Two push keys sit side by side in the top of a floor robot, 20 mm apart. Each works a small switch on the circuit board below. Heights count from the board's top face.

- The switch's plunger ends at 7.0 mm, straight under the key's centre. It needs 1.6 N and moves 0.3 mm.
- The outer surface of the top lies at 20.9 mm, and the key should end flush with it. The hole there is 13.4 mm across.
- A lamp on the board beside the switch must show through the key.
- The key may be held on the underside of the inner deck, at 15.4 mm, which can carry bosses. There is room for 35 mm to the side away from the other key.
- It must return by itself, must not rattle or turn, and should press with about 2 N.
- Indoor use, wet fingers now and then.
- We build 600,000 of them a year.

The lamp has to shine through, so the key is clear polycarbonate, which also bends well. One moulding serves as button, spring and light guide.

The button is 12.4 mm across, which leaves 0.5 mm all round in its hole. It is hollow under a 1.8 mm top. A thin post in the middle ends at 7.5 mm, 0.5 mm above the plunger, so the switch is never held down. With the switch's own 0.3 mm the key moves 0.8 mm.

An arm 3 mm wide and 1.2 mm thick leads sideways to a pad with a screw hole, 24 mm from the centre. About 14 mm of it bends freely. Over 0.8 mm it adds roughly 0.3 N to the switch's 1.6 N, at about 8 MPa, far below what polycarbonate stands.

A second hole, 5 mm beyond the screw, takes a locating peg against turning. Screw and peg alone would not keep the button off the edge of its hole. The 2.2 mm screw has 0.1 mm of play to each side and the 1.9 mm peg nearly as much, so over 24 mm the button could swing about 1 mm, twice its gap, and might stick there. The pad therefore has straight sides 14 mm long, from 20.5 to 34.5 mm from the button's centre, which lie between two ribs under the deck with 0.1 mm of play in all. The button then swings 0.2 mm, and 0.4 mm if moulding tolerances double the play. The pad is 8 mm wide, so that the ribs stand clear of the screw's boss. The ribs are asked of the deck's designer: 14 mm long, 8.1 mm apart, and reaching 4.2 mm below the deck, level with the pad's lower face.

The part in FreeCAD (millimetres):

```python
"""Key. A clear key on a springy arm; it guides the light of the lamp under it.

Heights count from the floor that the robot drives on; the board's top face lies at 59.6.
"""

import math
import FreeCAD as App
import Part
from FreeCAD import Vector

DRAFT = 0.6
CLEAR = 2.4
Z_DECK = 80.5
KEY_D = 12.4
KEY_ARM = 24
Z_KEY_ARM = 72
Z_BOARD = 58
BOARD_T = 1.6


def box(x0, x1, y0, y1, z0, z1):
    return Part.makeBox(x1 - x0, y1 - y0, z1 - z0, Vector(x0, y0, z0))


def pull(d, z0, z1, draft=DRAFT):
    """The disc at z0, extruded up to z1: it narrows on the way by the draft."""
    narrow = d / 2 - (z1 - z0) * math.tan(math.radians(draft))
    return Part.makeCone(d / 2, narrow, z1 - z0, Vector(0, 0, z0))


def post(d, root, tip, draft=DRAFT):
    """A round post, d across at the tip, that thickens toward the root above it."""
    wide = d + 2 * (root - tip) * math.tan(math.radians(draft))
    return Part.makeCone(d / 2, wide / 2, root - tip, Vector(0, 0, tip))


def hole(x, d, z0, z1):
    return Part.makeCylinder(d / 2, z1 - z0, Vector(x, 0, z0))


low = Z_KEY_ARM - 1.2
key = pull(KEY_D, low, Z_DECK)
key = key.makeFillet(0.6, [e for e in key.Edges if e.CenterOfMass.z > Z_DECK - 0.01])
key = key.multiFuse([
    box(0, KEY_ARM, -1.5, 1.5, low, Z_KEY_ARM),
    box(KEY_ARM - 3.5, KEY_ARM + 10.5, -4, 4, low, Z_KEY_ARM),  # two ribs under the deck hold the pad's long sides
]).removeSplitter()
key = key.cut(pull(KEY_D - 3, low, Z_DECK - 1.8))
key = key.fuse(post(2.6, Z_DECK - 1, Z_BOARD + BOARD_T + 7.5)).removeSplitter()
key = key.cut(hole(KEY_ARM, CLEAR, low, Z_KEY_ARM))
key = key.cut(hole(KEY_ARM + 5, 2.1, low, Z_KEY_ARM))

result = key
Part.show(result)
```
